One screw holds a ratchet head together: it fastens a rotating cover to the core, with the ring caught between them. Heights run from the core's top face.

- Core: M3 thread from 0.8 to 6.5 mm below the face, with a 3.3 mm relief above it.
- Cover: 2.75 mm thick at its 4.4 mm bore. Round the bore is a recess 7.3 mm across at its floor, 7.8 mm at its mouth and 1.4 mm deep.
- The cover must turn by finger for life, with 0.2 to 0.3 mm of play between screw head and core.
- Pull: 100 N when a jammed socket is tugged off.
- The top may stand at most 5 mm above the core's face, since a fork passes close by.
- Tightened once, must not turn with the cover. Oil and damp.
- 8,000 pieces a year.

Tightening must not pinch the cover, so this is a shoulder screw. The shoulder seats on the core and is 3 mm long, which leaves 3.0 - 2.75 = 0.25 mm of play whatever the torque. At 4.3 mm across it turns freely in the cover's bore.

The pull is small for an M3 thread: 100 / 5.03 = 20 MPa. The shank is 8 mm long, so 5 mm enters the core and clears the end of the thread. The cover rubs on the head at every turn, so the screw goes in with thread locker, both threads first cleaned of oil and the shoulder kept free of it.

The head is 7 mm across, which fits the recess floor, and only 1.3 mm thick. Its top stands 4.3 mm above the core. A hexagon deep enough to hold would be hard to fit in so thin a head. A size 10 six-lobe socket, 1.5 mm deep, runs 0.2 mm into the shoulder and still leaves metal round it.

Cold headed from 42CrMo4 with a rolled thread, then hardened and blackened.

CAD program (FreeCAD, mm):

```python
"""Selector screw; the selector is the cover.

z = 0 is the underside of the head, 3 mm above the core's top face.
CORE_TOP and DISC_TOP are heights above the ring's middle.
"""

from math import cos, radians, sin
import FreeCAD as App
import Part
from FreeCAD import Vector

FIT = 0.1
END_PLAY = 0.1
CORE_TOP = 3.6
DISC_TOP = 6.5
SELECTOR_HOLE = 4.4
LOBES_D, LOBES_ROOT = 2.8, 2.05  # ISO 10664 six-lobe socket 10
SELECTOR_SCREW = {"head": 7, "height": 1.3, "socket": 1.5, "shoulder": SELECTOR_HOLE - FIT, "plain": DISC_TOP + END_PLAY - CORE_TOP,
                  "m": 3, "length": 8}  # its shank


def polar(r, angle):
    return Vector(r * cos(radians(angle)), r * sin(radians(angle)), 0)


def six_lobes(z):
    mid = (3 * LOBES_D + LOBES_ROOT) / 8
    lobes = []
    for k in range(0, 360, 60):
        lobes.append(Part.Arc(polar(mid, k - 11), polar(LOBES_D / 2, k), polar(mid, k + 11)).toShape())
        lobes.append(Part.Arc(polar(mid, k + 11), polar(LOBES_ROOT / 2, k + 30), polar(mid, k + 49)).toShape())
    return Part.Face(Part.Wire(lobes)).translated(Vector(0, 0, z))


size = SELECTOR_SCREW

head, shoulder, r, tip = size["head"] / 2, size["shoulder"] / 2, size["m"] / 2, -size["length"]
points = [(0, size["height"]), (head, size["height"]), (head, 0), (shoulder, 0), (shoulder, -size["plain"]),
          (r, -size["plain"]), (r, tip + r / 5), (r - r / 5, tip), (0, tip)]
profile = Part.makePolygon([Vector(x, 0, z) for x, z in points + points[:1]])
body = Part.Face(profile).revolve(Vector(0, 0, 0), Vector(0, 0, 1), 360)
rim = [e for e in body.Edges
       if not e.Degenerated and isinstance(e.Curve, Part.Circle) and abs(e.Curve.Center.z - size["height"]) < 1e-6]
body = body.makeFillet(0.3, rim)
socket = six_lobes(size["height"]).extrude(Vector(0, 0, -size["socket"]))

result = body.cut(socket)
Part.show(result)
```
